One pin in a grapple jaw's crank takes both a hydraulic cylinder's eye and a link's eye. Measured from the jaw's mid-height, upward positive:

- side plates from 76 to 88.7 mm, above and below, each with a welded spacer that reaches inward to 67 mm;
- a middle plate from 7 to 22.9 mm;
- the cylinder's eye, 72 mm long, below the middle plate, with up to 78 kN;
- the link's eye, with a 40 mm bush, above it, with up to 110 kN.

All bores are 35 mm. Both eyes are bushed, the link's with a PTFE lining. The eyes swing through about 90° at each grip. The pin drops in from above. A 6.35 mm flag, welded to its top end, lies on the upper side plate and keeps it from turning. Wet, gritty work; 60 a year.

Bending in the link's eye is the hardest case. Between the middle plate and the upper side plate the supports are about 63 mm apart, so 110 kN spread over 40 mm gives 110 × (63/4 - 40/8) = 1.18 kN m. On a 34.9 mm pin that is 283 MPa. The cylinder's eye gives about 250 MPa. Quenched and tempered 42CrMo4 carries both with a good margin.

The pin is a plain cylinder, turned, induction hardened and ground, since the bushes need a hard, smooth surface. It is 0.1 mm under the bores, so that it slides through three plates by hand. The top end stays soft for the flag's weld.

At 177 mm it starts flush with the flag's top and ends 6 mm inside the lower side plate. With the spacer it has 14 mm of bearing there, and nothing sticks out toward the frame. Chamfers of 1 mm lead it in.

The model, in CadQuery:

```python
"""Upper single pin. Its top end, in the flag, is at z = 0, 95 mm above the jaw's mid-height; z runs down from there."""

import cadquery as cq

CHAMFER = 1  # lead-in of pins, bores and bosses
CRANK_PIN = 35
PLAY = 0.2
SLIDE = 0.1
UPPER_SINGLE_GAP = 76


def pin(d, length, play=PLAY):
    return cq.Workplane("XY").circle((d - play) / 2).extrude(length).edges("%CIRCLE").chamfer(CHAMFER)


def crank_pin_length(gap):
    return 2 * gap + 25


result = pin(CRANK_PIN, crank_pin_length(UPPER_SINGLE_GAP), SLIDE)
```
